Fingers and dirt must stay out of the gap under a tipping stool seat. Design the flexible skirt that closes it.

Heights are from the underside of the lower steel plate. That plate is 138 mm across, with a 9 mm outside radius round its bottom edge and an upright wall above. The housing below it ends in a rim 166 mm across and 3.3 mm thick at 4.8 mm, and is open inside the rim down to the plate's underside. A buffer on the wall reaches 71 mm radius between 25 and 35 mm height.

The upper plate's underside is at 43.7 mm. A plastic cover below it has a round opening of 88 mm radius with an upright rim 2.2 mm thick, which ends 0.75 mm short of the plate and can trap a thin flange. Behind the rim the cover leaves 2.26 mm of height under the plate.

The seat tips 8 degrees any way about a point 71.7 mm up. The skirt must follow without folding into the joint or resisting much. Indoor use, 50,000 a year.

Tipping 8 degrees closes the gap at the skirt from 39 to 27 mm on one side and opens it on the other, so the skirt has to fold. It is moulded in EPDM rubber with a 1 mm wall.

Seven open V folds do it. Each is 3 mm high when shut, so they would touch at 21 mm. With the 1 mm flange above them, about 5 mm are left at full tilt. The folds are shallow, which lets the part strip off the mould and keeps it nearly 6 mm clear of the buffer while the seat is level. Their outside is 83 mm in radius, flush with the housing's rim, so no ledge is left. At full tilt the seat carries the top fold about 5 mm inwards on the low side, down beside the buffer. Only some 0.6 mm is left there, so the rubber may brush the buffer.

Neither end needs fasteners. At the bottom a thick bead hooks under the rounded edge of the lower plate. At the top a flat flange passes over the cover's rim, where the 0.75 mm gap squeezes it by 0.25 mm, and a second bead behind the rim keeps it from pulling out.

The part in CadQuery (millimetres):

```python
"""Bellows."""

from math import cos, radians, sin
import cadquery as cq

SHEET = 3.04  # 11 gauge
RAM_CONE = 30
PIN_PROUD = 7
PIN_PLAY = 1.2
BOWL_BOTTOM = 463
BOWL_H = 46
RAM_TOP = BOWL_BOTTOM + RAM_CONE
PIN_TOP = RAM_TOP + PIN_PROUD
PRESS_Z = PIN_TOP + PIN_PLAY
SEAT_Z = 533
RECESS = 18
PAN_HOLE_R = 88
PAN_DEPTH = 7.5
PAN_WALL = 2.2
BOARD_Z = SEAT_Z + RECESS
BELLOWS_R, FOLDS = 83, 7  # flush with the housing's rim, which leaves no ledge to pinch a finger
BELLOWS_T = 1
FOLD_BEND = 1
FOLD_DEPTH = 3.5
BEAD = 2.8
LID_R = 69
LID_BEND = 6
LID_Z = PRESS_Z + SHEET
PLATE_Z = BOARD_Z - SHEET

half, crest = BELLOWS_T / 2, BELLOWS_R - BELLOWS_T / 2 - FOLD_BEND
first, top = BOWL_BOTTOM + BOWL_H - LID_Z + FOLD_BEND + BELLOWS_T, PLATE_Z - LID_Z - half
pitch, cuff, bead = (top - first - 2 * FOLD_BEND) / (FOLDS - 0.5), BEAD + 0.5, PAN_HOLE_R + PAN_WALL + 0.8
turn = [(FOLD_BEND * cos(radians(a)), FOLD_BEND * sin(radians(a))) for a in (-75, -25, 25, 75)]
folds = [(crest - FOLD_DEPTH - r if k % 2 else crest + r, first + k * pitch / 2 + z) for k in range(2 * FOLDS) for r, z in turn]

wall = (
    cq.Workplane("XZ")
    .polyline([(LID_R - 1, cuff - half - 0.2), *folds, (BELLOWS_R, top), (bead + 2 * half, top)])
    .offset2D(half, "intersection")
    .revolve(360, (0, 0, 0), (0, 1, 0))
)

# a bead hooks under the lower plate's bend
hook = (
    cq.Sketch()
    .push([(LID_R + half - BEAD, cuff + half - BEAD / 2)])
    .rect(2 * BEAD, BEAD)
    .reset()
    .push([(LID_R - LID_BEND - SHEET, LID_BEND + SHEET)])
    .circle(LID_BEND + SHEET, mode="s")
    .reset()
)
lower_bead = cq.Workplane("XZ").placeSketch(hook).revolve(360, (0, 0, 0), (0, 1, 0))

# and one behind the underside cover's rim
bead_h = PAN_DEPTH - PAN_WALL - SHEET
upper_bead = (
    cq.Workplane("XZ")
    .moveTo(bead + BEAD / 2, top + half - bead_h / 2)
    .rect(BEAD, bead_h)
    .revolve(360, (0, 0, 0), (0, 1, 0))
)

result = wall.union(lower_bead).union(upper_bead)
```
